One nut clamps a gas cartridge onto its base, and the user turns it by bare hand once a year. Heights are from the top of the base's threaded boss.

The boss is M48 x 2 from 0 down to -8; the base's flat top lies at -12 and must not be touched. The cartridge's flange, 45 mm across with a 0.2 mm broken edge, has its upper face at +4. On it stands a clear shell, 41 mm across up to +7, narrowing to 36.6 mm at +20 and slowly from there on. The nut goes on over the shell from above. Colour indicators in the shell start at +33.5 and must stay visible.

Gas lifts the cartridge with 236 N at design pressure, and a strong hand may put 5 N·m on the nut. It should not loosen by itself. We need 5,000 a year, at room temperature.

A hand nut with a coarse grip and a large thread is a moulding job. Glass-filled PA6 gives it the stiffness to hold a clamp load, and the core unscrews from the thread.

The nut reaches from -11 to +29: 1 mm above the base and 4.5 mm short of the indicators. Those 40 mm are about half the breadth of a hand, and give two fingers and the thumb a hold.

An inner shoulder with a 42.6 mm bore clears the shell's rim and presses on the flange out to 44.6 mm. That ring has 137 mm², so 236 N gives 1.7 MPa. The hand loads it more: with a friction of 0.1 at thread and shoulder, 5 N·m clamps with about 960 N. Even with all the gas load on top, that is 1,200 N and 8.7 MPa, which glass-filled PA6 bears easily. The M48 x 2 thread has a lead angle of 0.8°, far below the friction angle, so the nut stays put.

Ten ribs, between flutes 8 mm wide, start above a plain 19 mm skirt that keeps the full wall round the thread. The flutes run out at the top, along the mould's pull. A lip at the top closes in to 37.5 mm and leaves about 0.7 mm round the shell.

The part in build123d (millimetres):

```python
"""Ring nut, heights from its lower edge, which lies 11 mm below the top of the boss.

BOSS_Z, SHELL_Z and NUT_Z are heights from the base's underside, 32 mm below the top of the boss.
"""

from build123d import *

BOSS_D = 48
BOSS_Z = 32
FLANGE_D = 45
FLANGE_H = 4
SHELL_Z = BOSS_Z + FLANGE_H
NUT_Z, NUT_H, NUT_D, NUT_TOP_D, NUT_MOUTH_D = 21, 40, 54.5, 51.5, 37.5
SKIRT_H, RIBS, FLUTE_W, FLUTE_DEPTH, RIB_DROP, NUT_R = 19, 10, 8, 1.5, 1.5, 1.2
NUT_BORE_D, NUT_BORE_TOP_D, NUT_THREAD_H, LIP_H = 42.6, 42, 13, 3


def turned(*outline):
    """A solid of revolution about z, from (diameter, height) corners."""
    with BuildPart() as body:
        with BuildSketch(Plane.XZ):
            with BuildLine():
                Polyline([(d / 2, z) for d, z in outline], close=True)
            make_face()
        revolve(axis=Axis.Z)
    return body.part


shoulder, lip, rib_top = SHELL_Z - NUT_Z, NUT_H - LIP_H, NUT_H - RIB_DROP
ribbed = turned((0, 0), (NUT_D, 0), (NUT_TOP_D, rib_top), (0, rib_top))
crown = turned((0, 0), (NUT_D - 2 * FLUTE_DEPTH, 0), (NUT_TOP_D - 2 * FLUTE_DEPTH, NUT_H), (0, NUT_H))
bore = turned((0, 0), (BOSS_D + 1, 0), (BOSS_D, 1), (BOSS_D, NUT_THREAD_H), (FLANGE_D + 1, shoulder),
              (NUT_BORE_D, shoulder), (NUT_BORE_TOP_D, lip), (NUT_MOUTH_D + 0.2, lip), (NUT_MOUTH_D, NUT_H), (0, NUT_H))
with BuildPart() as nut:
    add(ribbed)
    fillet(nut.edges().sort_by(Axis.Z)[-1], NUT_R)
    with BuildSketch(Plane.XY.offset(SKIRT_H)):
        with PolarLocations(NUT_D / 2, RIBS, start_angle=-90):
            Rectangle(8 * FLUTE_DEPTH, FLUTE_W)
    extrude(amount=NUT_H - SKIRT_H, taper=-1, mode=Mode.SUBTRACT)
    add(crown)
    fillet(nut.edges().sort_by(Axis.Z)[-1], NUT_R)
    add(bore, mode=Mode.SUBTRACT)
    for z in (shoulder, lip):
        corners = nut.edges().filter_by(GeomType.CIRCLE).filter_by_position(Axis.Z, z - 0.01, z + 0.01)
        fillet(corners.sort_by(SortBy.RADIUS)[-1], 1)

result = nut.part
```
